The vertical axis of our gantry robot needs a cover over its screw and rails. It stays still while a carriage runs underneath and reaches round both its sides to hold the tool.

Take x from the centreline, y from the top end of the axis and z forward from its back. The axis is 385 long. The cover rests at z 63.5 on two end blocks, each 44 wide, which fill y 0–32 and y 365–385. They have M3 threads at x ±13.5, y 9 and 376. Between them nothing may touch it. The carriage's middle reaches z 55, its arms start at x ±43, and a tool plate passes across them at z 70.

There is no load beyond a hand leaning on it. Dry workshop, some dust. 200 a year.

The cover has to bridge 333 mm between the blocks inside a narrow gap: carriage at z 55, tool plate at z 70. An extrusion in 6063-T6 gives a thin shell with stiffening ribs in one piece. It only needs sawing to 385 mm, four holes and anodising.

The wall is 2.5 mm, so the top lies at z 66. An M3 button head adds 1.65 mm and still passes 2.3 mm under the tool plate. The sides slope down and end at x ±39.5, 3.5 mm inside the carriage's arms, with their lips at z 57.5.

Two ribs, 2 mm thick, run the whole length under the flat top and stiffen it where it is free. They reach down to z 57, 2 mm above the carriage, and stand 1 mm outside the end blocks, so they can run through without being cut away.

The model, in CadQuery:

```python
"""Z cover."""

import cadquery as cq

top, cover_flat, cover_half, cover_edge, cover_lip = 66, 27, 39.5, 61.5, 57.5
cover_screw = (3, 13.5, 9)
rib_x, rib_under = 23, 57  # under the cover
COVER_WALL, COVER_RIB = 2.5, 2
Z_LENGTH = 385
CLEARANCE = {3: 3.4}

lip, under, rib = cover_half - COVER_WALL, top - COVER_WALL, rib_x + COVER_RIB

# half of the section: corners (x, z, radius)
half = [
    (cover_flat, top, 4),
    (cover_half, cover_edge, 1.5),
    (cover_half, cover_lip, 0.6),
    (lip, cover_lip, 0.6),
    (lip, cover_edge - COVER_WALL + 0.5, 1),
    (cover_flat - 0.5, under, 2),
    (rib, under, 0.2),
    (rib, rib_under, 0.6),
    (rib_x, rib_under, 0.6),
    (rib_x, under, 0.5),
]
section = [(x, z) for x, z, _ in half] + [(-x, z) for x, z, _ in reversed(half)]

cover = cq.Workplane("XZ").polyline(section).close().extrude(-Z_LENGTH)

# round each corner of the section, on both sides
for x, z, radius in half:
    cover = (
        cover.edges("|Y")
        .filter(lambda e: abs(abs(e.Center().x) - x) < 0.01 and abs(e.Center().z - z) < 0.01)
        .fillet(radius)
    )

# screw holes
screw, screw_x, screw_y = cover_screw
result = (
    cover.copyWorkplane(cq.Workplane("XY", origin=(0, Z_LENGTH / 2, top)))
    .rarray(2 * screw_x, Z_LENGTH - 2 * screw_y, 2, 2)
    .hole(CLEARANCE[screw])
)
```
